We need the last gear of a robot vacuum's brush drive. It also has to couple to the brush roller, which the owner takes out by hand, tilted by some 11 degrees. Take z outboard from the end wall of the roller's chamber.

The driver is an acetal pinion, module 0.8, 20 teeth, shifted out by 0.3, at 18.4 mm, z 1.9 to 6.0. Above z 6.0 its large wheel sweeps to 2.5 mm from our axis. The bearing is a bronze bush 12 x 16 x 6, z −4.4 to 1.6, and the wall behind it has a 12.6 mm hole to z −5.3. A cover boss stands at z 5.8 with a 2.4 mm peg down to z 3. The roller's end face is at z −6.5; from it a 6.8 mm square stub reaches to z −2.3.

It runs at 1,200 rpm with 0.043 N m, peak 0.12, in grease and damp household air. 100,000 a year.

At 18.4 mm and module 0.8 the gear has 26 teeth. Its face runs from z 2 to 5.6, inside the pinion's width and 0.4 mm under the large wheel. The peak is 0.12 / 0.0104 = 11.5 N on a tooth, or 11.5 / (3.6 x 0.8 x 0.3) = 13 MPa, so plain PA6 is enough. It also runs well against acetal.

The journal is hollow, and the hollow is the coupling: a 7.2 mm square socket that takes 4 mm of the stub. The play of 0.4 mm and a chamfered mouth let the stub tilt as it draws out.

PA6 swells in damp air, so the journal is 11.75 mm in its 12 mm bush. A 14 mm shoulder runs on the bush's end. On the other side a small hub meets the cover's boss with 0.2 mm of play, and a 2.6 mm hole takes the peg. Round the hub the web is sunk by 1.2 mm. The gate lies there, where its stub can't rub.

The model, in CadQuery:

```python
"""Roller gear. Its hollow journal is the square socket that drives the roller."""

import math
import cadquery as cq

DRAFT = 0.6


def polar(radius, angle):
    return (radius * math.cos(math.radians(angle)), radius * math.sin(math.radians(angle)))


SHIFT, WHEEL_PLAY = -0.3, 0.1
ROLLER_GEAR = (0.8, 26)
SKIN = 1.6
ROLLER_WEB_Z = 4.4
CHAMBER_X = (-76.5, 75)
CORE_X = (-74, 67)
DRIVE_BUSH = (12, 16, 6)
STUB = 6.8
STUB_PLAY = 0.4
DRIVE_PLAY = 0.25  # of the nylon journal in the drive bush: it swells in damp air
CAP_T = 1.5


def tile(size, radius):
    return cq.Sketch().rect(size, size).vertices().fillet(radius)


def disc(diameter, start, end):
    return cq.Workplane("XY", origin=(0, 0, start)).circle(diameter / 2).extrude(end - start)


def gear(module, teeth, start, end):
    """Involute teeth of 20 degrees with round roots. The wheel points a gap to -x."""
    first = 180 + 180 / teeth
    pitch, pressure = module * teeth / 2, math.radians(20)
    base, tip, root = pitch * math.cos(pressure), pitch + module * (1 + SHIFT), pitch - module * (1.25 - SHIFT)
    thick = module * (math.pi / 2 + 2 * SHIFT * math.tan(pressure)) - WHEEL_PLAY
    low = max(base, root + 0.3 * module)
    mid = (low + tip) / 2

    def half(r):
        a = math.acos(base / r)
        return math.degrees(thick / 2 / pitch + math.tan(pressure) - pressure - math.tan(a) + a)

    foot = half(low)
    outline = cq.Workplane("XY", origin=(0, 0, start)).moveTo(*polar(low, first - foot))
    for k in range(teeth):
        middle = first + 360 * k / teeth
        outline = (
            outline.threePointArc(polar(mid, middle - half(mid)), polar(tip, middle - half(tip)))
            .lineTo(*polar(tip, middle + half(tip)))
            .threePointArc(polar(mid, middle + half(mid)), polar(low, middle + foot))
            .threePointArc(polar(root, middle + 180 / teeth), polar(low, middle + 360 / teeth - foot))
        )
    return outline.close().extrude(end - start)


neck, socket = CORE_X[1] + CAP_T - CHAMBER_X[1] + 0.2, STUB + STUB_PLAY

journal = (
    cq.Workplane("back", origin=(0, 0, SKIN + 0.1))
    .circle((DRIVE_BUSH[0] - DRIVE_PLAY) / 2)
    .extrude(SKIN + 0.1 - neck, taper=DRAFT)
)
drive = cq.Workplane("XY", origin=(0, 0, neck)).placeSketch(tile(socket, 0.8)).extrude(SKIN - neck, taper=DRAFT)
lead_in = cq.Workplane("XY", origin=(0, 0, neck)).placeSketch(tile(socket + 0.8, 1.2)).extrude(0.5, taper=45)

wheel = (
    gear(*ROLLER_GEAR, 2, 5.6)
    .cut(disc(14.5, ROLLER_WEB_Z, 5.6))
    .union(disc(7.5, SKIN + 0.1, 5.6))
    .union(disc(DRIVE_BUSH[0] + 2, SKIN + 0.1, 2))
    .union(journal)
    .cut(drive)
    .cut(lead_in)
    .cut(disc(2.6, 2.8, 5.6))
)

result = wheel
```
